Cutting oil from a tapping machine collects in a tank that slides out at the front for cleaning. Needed is the tank's body: bottom and two long sides.

Datum: the middle of the tank's underside; x across, y along, z up.
- Two end plates close it at y = ±298.5 and are welded on.
- Ledges inside, 297 mm over their outer faces, carry a pump lid and a chip basket at z = 197.
- A drain socket, 24 mm outside with an M16x1.5 thread, is welded to the right side at y = 250, z = 18.
- The tank stands on a flat floor, in an opening 580 mm wide and 440 mm high.
- Worst case: oil up to z = 195.
- Hands grip the upper edges, so they must not cut.
- It must be oil-tight and is powder-coated.
- 60 a year.

One folded sheet makes the bottom and both sides, so the only seams are at the ends. The trough is 1.5 mm DC01, a soft steel that takes a tight hem without cracking. It is 300 mm wide, 215 mm high and 597 mm long.

With oil 195 mm deep, a side treated as standing free from the bottom bends with ρgh³/6 = 11 N mm per mm of length. In 1.5 mm sheet that is 29 MPa, and the end plates reduce it further.

The upper edges are hemmed outward, 10 mm deep. The hem gives hands a round edge on top and stiffens the long free side. It lies outside, so the inside stays flat for the ledges, and the width over the hems is 306 mm. Its sheared edge faces down at z = 205, where fingers close under it, and its ends lie bare at the four corners; left sharp, both would cut. The blank is about 745 mm by 597 mm, and its two 597 mm edges, which become the hems' lower edges, are deburred and rounded to 0.5 mm on both faces before folding. The hems' four ends are deburred and rounded to 0.5 mm after welding, before the powder coat.

A 17 mm hole sits behind the drain socket. Its lower edge is 9.5 mm above the underside, but the socket's thread is only 14.4 mm wide inside and holds the oil back up to z = 10.8. That is 9.3 mm over the bottom sheet, so about 1.65 litres of oil stay behind and have to be wiped out.

CAD program (CadQuery, mm):

```python
"""Tank trough."""

import cadquery as cq

TANK_W = 300
TANK_L = 600
TANK_H = 215
TANK_T = 1.5
TANK_HEM = 10
HEM_ROUND = 0.5
TANK_DRAIN = (250, 18)

wall = TANK_W / 2
bend = 2 * TANK_T  # outside radius between floor and wall
hem_z = TANK_H - 1.5 * TANK_T  # where the hem starts to turn over
hem_end = TANK_H - TANK_HEM

# Half the section of bent sheet: floor, wall and the hem, which lies outside
half = (
    cq.Workplane("XZ")
    .moveTo(0, 0)
    .lineTo(wall - bend, 0)
    .tangentArcPoint((wall, bend), relative=False)
    .lineTo(wall, hem_z)
    .tangentArcPoint((wall + TANK_T, hem_z), relative=False)
    .lineTo(wall + TANK_T, hem_end)
    .lineTo(wall + 2 * TANK_T, hem_end)
    .lineTo(wall + 2 * TANK_T, hem_z)
    .tangentArcPoint((wall - TANK_T, hem_z), relative=False)
    .lineTo(wall - TANK_T, bend)
    .tangentArcPoint((wall - bend, TANK_T), relative=False)
    .lineTo(0, TANK_T)
    .close()
    .extrude(TANK_L / 2 - TANK_T, both=True)
)
trough = half.mirror("YZ", union=True)

drain = (
    cq.Workplane("YZ", origin=(wall, 0, 0))
    .center(*TANK_DRAIN)
    .circle(17 / 2)
    .extrude(-TANK_T)
)
trough = trough.cut(drain)

# the hems' lower edges, for the fingers; the hems' ends are rounded after welding
result = (
    trough.edges("|Y")
    .filter(lambda e: abs(e.Center().z - hem_end) < 0.01)
    .fillet(HEM_ROUND)
)
```
